- 3,200 a year, eight per robot, in two gear trains with hardened, unground teeth.
- Each sits between a shaft's roller bearing (47 mm outside, 14 wide) and a 55 mm seat, 14 deep, in an iron housing or an aluminium cover.
- It must let the fitter move the shaft at least 0.1 mm toward or away from its mating gear, to set the backlash. Pressure angle: 25°.
- After that it must never turn.
- Radial load in starts and stops: up to 19 kN. Runs in oil.

The fitter needs an adjustment that locks itself and takes no extra room. A ring with its bore 0.15 mm off centre does that: the turn at which it is pressed in decides where the shaft stands. From the middle setting it moves the shaft up to 0.15 mm either way, which changes the backlash by 2 × 0.15 × tan 25° = 0.14 mm. The eye can't tell a wall of 3.9 mm from one of 4.2, so a dot, 1.5 mm wide and 0.5 deep, marks where the wall is thinnest, and the fitter can set both rings of a shaft to the same turn. Each end face has one, because the bottom of the seat hides the face that goes in first.

The outside is 0.04 mm over the 55 mm seat, so the press fit holds the setting. The bore is ground to 47.015 mm, because it closes by about 0.03 mm when the ring is pressed into iron. From a bore 0.01 mm under 47, the bearing would then be squeezed by 0.04 mm and lose about 0.03 mm of the clearance that its rollers run in. The larger bore leaves a light press in the iron and next to none in the aluminium, where the bore closes about half as much. About 4 mm of wall remains, and the ring is as wide as the bearing.

I turn it from 42CrMo4, mill the dots and grind both diameters, the bore in an offset chuck that is set by a dot. The load spreads over the seat at 19,000 / (55 × 14) = 25 MPa, which the aluminium cover bears too.

The model, in build123d:

```python
"""Eccentric sleeve."""

import math
from collections import namedtuple
from dataclasses import dataclass
from build123d import *

UP = (0, 0, 1)
DOWN = (0, 0, -1)
FRONT = (1, 0, 0)
REAR = (-1, 0, 0)
LEFT = (0, 1, 0)
LEAD_IN = 0.5
TIGHT = 0.04


def polar(r, angle, centre=(0, 0)):
    return (centre[0] + r * math.cos(math.radians(angle)), centre[1] + r * math.sin(math.radians(angle)))


def facing(way, x=0, y=0, z=0, along=None):
    """A work plane through a point. Its x is the piece's x, or the piece's y on a face that looks along x."""
    return Plane((x, y, z), along or (LEFT if way in (FRONT, REAR) else FRONT), way)


class Hull:
    """An outline like a belt laid anticlockwise round circles (x, y, r); a negative r is a hollow."""

    def __init__(self, *points):
        self.points = points

    def circles(self, inset):
        return [(x, y, r - inset) for x, y, r in self.points]

    def arcs(self, inset=0):
        """Start, middle, end, radius and sweep of each arc; straight lines join them."""
        circles, arcs = self.circles(inset), []
        normals = [math.degrees(math.atan2(b[1] - a[1], b[0] - a[0]) - math.acos((a[2] - b[2]) / math.dist(a[:2], b[:2])))
                   for a, b in zip(circles, circles[1:] + circles[:1])]
        for k, (x, y, r) in enumerate(circles):
            sweep = (normals[k] - normals[k - 1]) % 360 - 360 * (r < 0)
            arcs.append((*(polar(r, normals[k - 1] + sweep * f, (x, y)) for f in (0, 0.5, 1)), r, sweep))
        return arcs

    def face(self, inset=0):
        arcs, edges = self.arcs(inset), []
        for (start, middle, end, r, _), following in zip(arcs, arcs[1:] + arcs[:1]):
            edges += [Edge.make_three_point_arc(start, middle, end)] if r else []
            edges.append(Edge.make_line(end, following[0]))
        return Face(Wire(edges))

    def grown(self, by):
        return Hull(*self.circles(-by))

    def flipped(self):
        """As seen from the other side."""
        return type(self)(*[(x, -y, r) for x, y, r in self.points[::-1]])

    def spots(self, inset, count):
        """Evenly spaced places along the rim, from the middle of the first arc."""
        rim = self.face(inset).outer_wire()
        first = rim.param_at_point(self.arcs(inset)[0][1])
        return [(round(p.X, 1), round(p.Y, 1)) for p in (rim.position_at((first + k / count) % 1) for k in range(count))]


class Rounded(Hull):
    """An outline through corners (x, y, r), anticlockwise, each rounded by its r."""

    def circles(self, inset):
        corners, circles = [Vector(p[:2]) for p in self.points], []
        for k, (_, _, r) in enumerate(self.points):
            a, b = (corners[k] - corners[k - 1]).normalized(), (corners[(k + 1) % len(corners)] - corners[k]).normalized()
            r = r and (max(r - inset, 1) if a.cross(b).Z > 0 else min(-r - inset, -1))
            centre = corners[k] + Vector(-a.Y - b.Y, a.X + b.X) * ((inset + r) / (1 + a.dot(b)))
            circles.append((centre.X, centre.Y, r))
        return circles


def half_section(points, on=Plane.XY):
    """Corners (radius, height, rounding), anticlockwise, to revolve about the normal of a plane."""
    return on.location * (Plane.XZ * Rounded(*[(*p, 0)[:3] for p in points]).face())


def spun(points, on=Plane.XY):
    return Solid.revolve(half_section(points, on), 360, Axis(on.origin, on.z_dir))


@dataclass
class Turned:
    """A round piece along z from start: steps (diameter, up to z) outside and inside, with a lead-in on every outer corner."""

    start: float
    outside: list
    inside: list = ()
    lead: float = LEAD_IN

    def line(self, steps, sign):
        points, low = [], self.start
        for k, (d, high) in enumerate(steps):
            for z, way, other in ((low, 1, k - 1), (high, -1, k + 1)):
                rise = sign * (d - steps[other][0]) / 2 if 0 <= other < len(steps) else d
                lead = self.lead if rise > self.lead + 0.45 else rise
                corner = [(d / 2 - sign * lead, z), (d / 2, z + way * lead)] if d and rise > 0 else [(d / 2, z)]
                points += corner[::way]
            low = high
        return [p for k, p in enumerate(points) if not k or math.dist(p, points[k - 1]) > 1e-6]

    def section(self):
        return half_section(self.line(self.outside, 1) + self.line(self.inside or [(0, self.outside[-1][1])], -1)[::-1])


@dataclass
class Bore:
    """A round seat about a plane's origin, or with no depth a round face. cored: what is open before; above: where the cut starts."""

    on: Plane
    d: float
    depth: float = 0
    cored: float = 0
    above: float = 0
    fit: bool = False

    def cutters(self):
        r = self.d / 2
        mouth = [(r, -LEAD_IN), (r + 2 * LEAD_IN, LEAD_IN), (0, LEAD_IN)] if self.fit and not self.above else [(r, self.above), (0, self.above)]
        return [spun([(0, -self.depth), (r, -self.depth), *mouth], self.on)]


def cutters(features):
    return [solid for feature in features for solid in feature.cutters()]


Bearing = namedtuple("Bearing", "bore outer wide")
SHAFT_BEARING = Bearing(20, 47, 14)
ECCENTRIC, ECCENTRIC_SEAT = 0.15, 55
BORE_OVER = 0.015  # over the bearing's outside: the press into iron closes the bore by about 0.03
ECCENTRIC_SLEEVE = Turned(0, [(ECCENTRIC_SEAT + TIGHT, SHAFT_BEARING.wide)], [(SHAFT_BEARING.outer - 0.5, SHAFT_BEARING.wide)], 0.8)
ECCENTRIC_BORE = Bore(facing(UP, ECCENTRIC, 0, SHAFT_BEARING.wide), SHAFT_BEARING.outer + BORE_OVER, SHAFT_BEARING.wide)
# A dot on each end face shows where the wall is thinnest
ECCENTRIC_DOTS = [Bore(facing(way, (ECCENTRIC_SEAT + SHAFT_BEARING.outer) / 4, 0, z), 1.5, 0.5) for way, z in ((UP, SHAFT_BEARING.wide), (DOWN, 0))]
shape = ECCENTRIC_SLEEVE
features = [ECCENTRIC_BORE, *ECCENTRIC_DOTS]
teeth = None

with BuildPart() as piece:
    revolve(shape.section(), Axis.Z)
    if features:
        add(cutters(features), mode=Mode.SUBTRACT)
    if teeth:
        extrude(teeth.gaps(), teeth.high - teeth.low, UP, mode=Mode.SUBTRACT)

result = piece.part
```
